Under a drone's spray tank, a hose spout has to be pressed on the outlet neck and come off by hand for rinsing, without twisting the hose. Measured from the tank's face, the neck has two turns, from 3.5 mm on, of a right-hand trapezoidal thread of 6 mm pitch, 36 mm core and 41 mm crest, with 15° flanks and a crest 1.7 mm wide, and ends at 19 mm, with a 44 mm foot up to 1.7 mm; the spout's flange, 35 mm across, lies between 20.6 and 23.1 mm when tight, on a 2 mm gasket squeezed to 1.6 mm. The spout's 26.6 mm stem continues outward to 25.6 mm and ends in a 27.7 mm snap bead, and it must stay with this part when loosened; build 3,000 a year for wet, chemical service.

To press without twisting, this is a union nut: it turns round the spout and pushes on its flange. The end wall is 2.5 mm thick with a 27 mm hole. The spout's 27.7 mm bead snaps through it and rests in a 29 mm recess, so the two stay together but turn freely.

The outside is 48 mm across with twelve shallow scallops for wet fingers. The nut starts at 3 mm, clear of the neck's foot.

PP resists the chemicals. I mould the nut on a plain core and cut the thread on a lathe, which avoids an unscrewing mould at this volume. The bore is 36.5 mm at the end wall and widens with the draft to 36.7 to 36.9 mm along the thread, so 2.0 to 2.1 mm of the neck's thread engages. A relief behind the thread gives the tool room to run out, and about 1.9 mm of wall is left there under the scallops.

The model, in CadQuery:

```python
"""Outlet cap."""

import cadquery as cq
from math import radians, tan

DRAFT = 0.6  # degrees, on mouldings
THREAD_FLANK, RELIEF_PITCHES = 15, 1.25  # all coarse threads are trapezoidal; the inner ones are cut on the lathe, not moulded on a turning core
NECK_PITCH = 6
NECK_RIDGE = 2.5
NECK_TIP = 1.7
NECK_THREAD = 15.5
OUTLET_PLAY = 0.25
CAP_LEDGE = 1.6
CAP_WALL = 2.5
CAP_LOBES = 12
SEAL_FIT = 1.6
OUTLET_D = 36
OUTLET_H = 19
OUTLET_BORE = 27
OUTLET_CAP_D = 48
OUTLET_CAP_FROM = 3
SPOUT_FACE, SPOUT_T = OUTLET_H + SEAL_FIT, 2.5
OUTLET_CEILING = SPOUT_FACE + SPOUT_T


def thread_turns(foot, crest, tip, pitch, start, turns):
    """Single turns of a right-hand thread about z, counted from the height `start`. It rises from the radius `foot` to `crest`, where it is `tip` wide."""
    half = tip / 2 + (crest - foot) * tan(radians(THREAD_FLANK))
    turn = (
        cq.Workplane("XZ")
        .polyline([(foot, -half), (crest, -tip / 2), (crest, tip / 2), (foot, half)])
        .close()
        .sweep(cq.Wire.makeHelix(pitch, pitch, foot), isFrenet=True)
    )
    return [turn.rotate((0, 0, 0), (0, 0, 1), 360 * (k % 1)).translate((0, 0, start + k * pitch)) for k in turns]


def cut_thread(bore, root, tip, pitch, start, mouth, end):
    """What the lathe cuts from a moulded bore: a thread from the mouth on, and its relief up to `end`. The groove lies at `start` on the +x side."""
    relief = end - RELIEF_PITCHES * pitch
    turns = [k + 0.25 for k in range(-2, 5) if mouth - 1.4 * pitch < start + (k + 0.25) * pitch < relief + 0.4 * pitch]
    room = cq.Workplane("XY", origin=(0, 0, mouth - 1)).box(4 * root, 4 * root, relief - mouth + 2, centered=(True, True, False))
    groove = [turn.intersect(room) for turn in thread_turns(bore - 0.4, root, tip, pitch, start, turns)]
    return [cq.Workplane("XY", origin=(0, 0, relief)).circle(root + 0.1).extrude(end - relief), *groove]


def mating_thread(root, ridge, tip, pitch, start, play, mouth, end):
    """The inner thread for an outer one, lying on its loaded flank: the radii of bore and root, the root's width, the pitch, and the heights of its start, its mouth and the end of its relief."""
    backlash = 0.3
    return root + play, root + ridge + play, tip + backlash, pitch, start + 0.4 * backlash + play * tan(radians(THREAD_FLANK)), mouth, end


def lobed(d, lobes, depth, z0, z1, angle):
    """A round grip with shallow scallops."""
    height = z1 - z0
    slope = height * tan(radians(angle))
    grip = cq.Workplane(obj=cq.Solid.makeCone(d / 2, d / 2 - slope, height, cq.Vector(0, 0, z0)))
    scallop = cq.Solid.makeCone(0.2 * d, 0.2 * d + slope, height, cq.Vector(0, 0, z0))
    scallops = (
        cq.Workplane("XY")
        .polarArray(0.7 * d - depth, 180 / lobes, 360, lobes)
        .eachpoint(lambda loc: scallop.moved(loc), useLocalCoordinates=True)
    )
    return grip.cut(scallops)


OUTLET_THREAD = mating_thread(OUTLET_D / 2, NECK_RIDGE, NECK_TIP, NECK_PITCH, OUTLET_H - NECK_THREAD, OUTLET_PLAY, OUTLET_CAP_FROM, OUTLET_CEILING - CAP_LEDGE)


def outlet_moulding():
    """A union nut: it presses the spout on its gasket without twisting the hose. z = 0 is the tank's face, and z runs outward from it, which is down on the drone."""
    crown = OUTLET_CEILING + CAP_WALL
    bore, root, *_, mouth, end = OUTLET_THREAD
    wide = bore + (OUTLET_CEILING - mouth) * tan(radians(DRAFT))
    # The room of the cap's core, with a lead-in, and the stepped hole in the crown
    core = (
        cq.Workplane("XZ")
        .polyline([
            (0, mouth),
            (root + 0.2, mouth),
            (wide, mouth + 1.8),
            (bore, OUTLET_CEILING),
            (OUTLET_BORE / 2, OUTLET_CEILING),
            (OUTLET_BORE / 2, crown - 1.2),
            (OUTLET_BORE / 2 + 1, crown - 1.2),
            (OUTLET_BORE / 2 + 1, crown),
            (0, crown),
        ])
        .close()
        .revolve(360, (0, 0, 0), (0, 1, 0))
    )
    return lobed(OUTLET_CAP_D, CAP_LOBES, 0.9, OUTLET_CAP_FROM, crown, 1).cut(core)


part = outlet_moulding()
for tool in cut_thread(*OUTLET_THREAD):
    part = part.cut(tool)

result = part
```
